This leg carries the front left corner of a glass-topped desk and joins three rails.

- The ends of two side rails (running back) and a front rail (running right) lie in two vertical planes at a right angle. The line where these planes cross is the datum; heights are measured down from the frame top, 745 mm above the floor.
- Side rails: 15 mm thick, middle plane 9 mm left of the datum. Bolts at 30, 64 and 660 mm; dowels at 47 and 630 mm. The lower rail's end spans 615 to 675 mm.
- Front rail: 15 mm thick, middle plane 19.5 mm in front. Bolts at 18 and 54 mm, dowel at 38 mm.
- Bolts have a 6 x 11 mm thread for a 5 mm pilot; 8 mm dowels enter 10 mm.
- A 20 mm pad with a 5 x 7 mm stem carries the glass, as near its corner as possible. The glass edges lie 94 mm left and 89 mm in front.
- Floor glide: 15 mm across, 5 mm high, on a 2 x 14 mm nail.
- Load: 785 N down.
- 20,000 a year, from a works that machines and paints sheet material.

The glass corner lies diagonally out from the rail joints, so the leg is a wing, 100 mm long and 40 mm thick, pointing that way. It is routed from a strip of 40 mm MDF, then sealed and painted. Its flat back lies on the machine table.

Two faces at a right angle take the rails. The side face is 18 mm wide, leaving 1.5 mm beside each rail. The front face is 27 mm wide, to reach the outer side of the front rail. Pilots are 12 mm deep and dowel holes 11 mm, so the side rails' holes stop short of the front rail's; the least wall between them is 5.3 mm.

The nose has a 16 mm radius. The pad's hole is at its centre, 84 mm from the datum, with 6 mm of wood around the pad. The glide's nail goes in 25 mm from the tip.

A relief of 80 mm radius, 55 mm long and 66 mm high, hollows the inner foot. It ends about level with the underside of the lower rail.

The model, in FreeCAD:

```python
"""Front left leg.

The datum is the z axis. z = 0 is the leg's underside, 740 mm below the frame top, and z points up.
The nose points along x, so the brief's left is the direction (1, -1) and its front is (1, 1).
"""

import FreeCAD as App
import Part
from FreeCAD import Vector
from math import atan, cos, hypot, radians, sin, sqrt

LEG_H, LEG_W, LEG_T = 740, 100, 40
NOSE_R = 16
SIDE_FACE = 18  # takes the side rails
CROSS_FACE = 27  # takes the front rail; flat for 9 mm into the crown, so that the two rails' holes don't cross
RELIEF_W, RELIEF_H, RELIEF_R = 55, 66, 80
BOARD_T = 15
LOWER_TOP = 130
UPPER_ROWS = (30, 64), 47
FRONT_ROWS = (18, 54), 38  # staggered against the upper rail's, and uneven so that it won't go on upside down
LOWER_ROWS = (45,), 15
THREAD_L = 11
PILOT_D = 5
DOWEL_D = 8
DOWEL_OUT = 10
HOLE_SPARE = 1  # at the bottom of a blind hole
STEM_D = 5
STEM_L = 7
GLIDE_H = 5
GLIDE_INSET = 25
NAIL_L = 14
NAIL_PILOT_D = 1.5
K = sin(radians(45))
HEEL = SIDE_FACE * K  # from a leg's inner corner to its flat back
SETBACK = (SIDE_FACE - BOARD_T) / 2  # from the inner corner to the side rails
FRONT_SETBACK = CROSS_FACE - BOARD_T  # the front rail's holes in the leg lie beyond the ends of the side rail's
GLIDE_AT = LEG_W - GLIDE_INSET, NOSE_R - HEEL
PAD_AT = LEG_W - NOSE_R, NOSE_R - HEEL  # in the leg's nose, close to the edge of the glass, so that leaning there doesn't tip it


def bore(at, along, d, depth):
    return Part.makeCylinder(d / 2, depth, at, along)


def host_bores(rows, at, along):
    """Bolt pilots and the dowel hole in the face that a board's end meets; at(row) is the place."""
    bolts, dowel = rows
    return [bore(at(row), along, PILOT_D, THREAD_L + HOLE_SPARE) for row in bolts] + [
        bore(at(dowel), along, DOWEL_D, DOWEL_OUT + HOLE_SPARE)
    ]


def leg_section():
    flat = CROSS_FACE * K
    top = LEG_T - HEEL
    shoulder_r = (top - flat) / (1 - K)
    crown_x, nose_x = flat + shoulder_r * K, LEG_W - NOSE_R
    lean = 2 * atan((LEG_T - 2 * NOSE_R) / (nose_x - crown_x))
    crown_r = NOSE_R + (nose_x - crown_x) / sin(lean)
    half_turn = radians(45) / 2

    back_end = Vector(nose_x, -HEEL, 0)
    heel = Vector(HEEL, -HEEL, 0)
    corner = Vector(0, 0, 0)
    shoulder = Vector(flat, flat, 0)
    shoulder_mid = Vector(crown_x - shoulder_r * sin(half_turn), top - shoulder_r * (1 - cos(half_turn)), 0)
    crown = Vector(crown_x, top, 0)
    crown_mid = Vector(crown_x + crown_r * sin(lean / 2), top - crown_r * (1 - cos(lean / 2)), 0)
    nose = Vector(nose_x + NOSE_R * sin(lean), NOSE_R * (1 + cos(lean)) - HEEL, 0)
    nose_tip = Vector(LEG_W, NOSE_R - HEEL, 0)

    curves = [
        Part.LineSegment(back_end, heel),
        Part.LineSegment(heel, corner),
        Part.LineSegment(corner, shoulder),
        Part.Arc(shoulder, shoulder_mid, crown),
        Part.Arc(crown, crown_mid, nose),
        Part.Arc(nose, nose_tip, back_end),
    ]
    return Part.Face(Part.Wire([curve.toShape() for curve in curves]))


def relief_center():
    """Centre of the arc from (0, RELIEF_H) to (RELIEF_W, 0) that bulges into the leg."""
    chord = hypot(RELIEF_W, RELIEF_H)
    reach = sqrt(RELIEF_R**2 - (chord / 2) ** 2)
    return RELIEF_W / 2 - reach * RELIEF_H / chord, RELIEF_H / 2 - reach * RELIEF_W / chord


def leg_bores():
    side, cross = (SETBACK + BOARD_T / 2) * K, (FRONT_SETBACK + BOARD_T / 2) * K
    return [
        *host_bores(UPPER_ROWS, lambda row: Vector(side, -side, LEG_H - row), Vector(K, K, 0)),
        *host_bores(LOWER_ROWS, lambda row: Vector(side, -side, LOWER_TOP - GLIDE_H - row), Vector(K, K, 0)),
        *host_bores(FRONT_ROWS, lambda row: Vector(cross, cross, LEG_H - row), Vector(K, -K, 0)),
        bore(Vector(*PAD_AT, LEG_H), Vector(0, 0, -1), STEM_D, STEM_L + HOLE_SPARE),
        bore(Vector(*GLIDE_AT, 0), Vector(0, 0, 1), NAIL_PILOT_D, NAIL_L + HOLE_SPARE),
    ]


def make_leg():
    x, z = relief_center()
    relief = Part.makeCylinder(RELIEF_R, 2 * LEG_T, Vector(x, -LEG_T, z), Vector(0, 1, 0))
    leg = leg_section().extrude(Vector(0, 0, LEG_H)).cut(relief)
    for hole in leg_bores():
        leg = leg.cut(hole)
    return leg


result = make_leg()
Part.show(result)
```
